- Three of these insulate and space two copper power plates in a drone: one under, one between, one above. 360 a year.
- The plates are 2 mm thick. Power sockets, soldered to their outer faces with the middle pad already in place, need those faces 16 mm apart.
- Two sleeves, 8 mm outside and 39.5 mm long, stand in the 40 mm stack at 30 mm either side of the pad's centre. Bolts in them, with spring washers, keep the stack pressed for years.
- 50.4 V between the plates; warm when 500 A flows.
- The sockets' tabs leave 120 × 50 mm free round the centre.

The sockets fix the thickness: 16 mm less two 2 mm plates is 12 mm. Using the same pad outside as between keeps it to one piece.

A thermoplastic would be cheaper to buy, but it would soften while the tabs are soldered and creep under the bolts, and then the plates come loose. Phenolic laminate does neither.

The plan is 90 × 40 mm, which leaves 15 mm of pad beyond each sleeve's centre and stays clear of the hot tabs. It is sawn from 40 × 12 mm strip, bought ground to 12 mm +0/−0.1, so only the length is cut. As pressed, such strip can be 0.5 mm off. Too thick, it keeps the sockets' tabs from going over the plates; too thin, three pads and two plates make only 38.5 mm, and the bolts press on the 39.5 mm sleeves and leave the plates loose. Ground, the pads and plates make at least 39.7 mm. The two holes are drilled in a jig at 8.2 mm: close enough for the sleeves to locate pads and plates together.

The model, in build123d:

```python
"""Bus pad. Of a laminate that neither creeps nor melts when the sockets are soldered."""

from build123d import *

SIDES = (1, -1)
BUS_SCREW_X = 30
BUS_HOLE = 8.2
PAD_L, PAD_W, PAD_T = 90, 40, 12


def circles(d, spots):
    return Sketch([Face(Wire.make_circle(d / 2, Plane((x, y, 0)))) for x, y in spots])


with BuildPart() as pad:
    with BuildSketch():
        Rectangle(PAD_L, PAD_W)
        add(circles(BUS_HOLE, [(s * BUS_SCREW_X, 0) for s in SIDES]), mode=Mode.SUBTRACT)
    extrude(amount=PAD_T)

result = pad.part
```
